- Carries the free side of a robot's yoke, opposite a servo's driven side.
- Datum: output axis, z = 0 at the case's rear face, z outwards.
- It turns on a moulded nylon boss, Ø5.8 at its foot and 0.04 less near its tip, 4 mm high. The boss swells with damp and when its screw goes in.
- The screw's Ø8 head sits on the boss's tip and must not clamp the disc.
- Yoke: four M3 screws on a 14 mm circle, bearing face at z = 3.4.
- Raised parts of the case start at radius 10.8 mm.
- Load: about 50 N sideways, at up to 45 rpm, to and fro, without lubrication.
- One per servo, 100,000 a year.

Load and speed are low, so a plain bore on the boss is enough: 50 / (5.8 × 3.2) = 2.7 MPa. Running true matters less than never seizing. The bore is reamed to 6.03 mm, which leaves 0.23 mm of play at the boss's foot and 0.27 mm near its tip for the swelling.

6061 takes M3 threads and turns cheaply, and can be anodised to give the nylon a harder surface to run on.

The disc is 3.4 mm high, so it ends 0.6 mm below the boss's tip and the screw's head can't clamp it. The price is that much float along the axis until the yoke is fitted. A 9 mm hub stands on the case and holds the 2.2 mm flange 1.2 mm clear of it. The flange is 19.2 mm across, inside the raised parts. A 0.2 mm lead-in at the hub's end helps the bore onto the boss.

CAD program (build123d, mm):

```python
"""Idler disc, drawn the other way up from the brief: z = 0 is its outer face, and z runs towards the case."""

import math
from build123d import *

BODY_T = 29
OVER_LEDGES = 32
REAR = 4.0
LEDGE_H = (OVER_LEDGES - BODY_T) / 2
REAR_LEDGE = REAR - LEDGE_H
HUMP = REAR_LEDGE - 1.9
OUTPUT_AT = (0, 0)
DISC_D, DISC_PCD, DISC_THREAD, DISC_HUB_D, DISC_CHAMFER = 19.2, 14, 3.0, 9.0, 0.2
IDLER_FLANGE = 2.2
IDLER_BORE = 6.03
IDLER_DISC_H = REAR - HUMP


def turned(profile):
    """A body of revolution about z through (radius, z) corners."""
    with BuildPart() as part:
        with BuildSketch(Plane.XZ):
            Polygon(*profile, align=None)
        revolve(axis=Axis.Z)
    return part.part


def core_pins(points, diameter, mouth, end, lead_in=0.0):
    """Round holes from their mouth to their end, with a lead-in."""
    radius, way = diameter / 2, math.copysign(1, end - mouth)
    lip = [(radius + lead_in, mouth), (radius, mouth + way * lead_in)] if lead_in else [(radius, mouth)]
    with BuildPart() as part:
        with Locations(*points):
            add(turned([(0, mouth), *lip, (radius, end), (0, end)]))
    return part.part


def disc(flange, height):
    """Flange and hub, the outer face at z = 0, with four M3 holes for a bracket."""
    with BuildPart() as part:
        add(turned([(0, 0), *disc_profile(flange, height), (0, height)]))
        with PolarLocations(DISC_PCD / 2, 4):
            add(core_pins([OUTPUT_AT], DISC_THREAD, 0, flange, DISC_CHAMFER), mode=Mode.SUBTRACT)
    return part.part


def disc_profile(flange, height):
    rim, hub, c = DISC_D / 2, DISC_HUB_D / 2, DISC_CHAMFER
    return [(rim - c, 0), (rim, c), (rim, flange - c), (rim - c, flange), (hub, flange), (hub, height - c), (hub - c, height)]


with BuildPart() as part:
    add(disc(IDLER_FLANGE, IDLER_DISC_H))
    add(core_pins([OUTPUT_AT], IDLER_BORE, IDLER_DISC_H, 0, DISC_CHAMFER), mode=Mode.SUBTRACT)

result = part.part
```
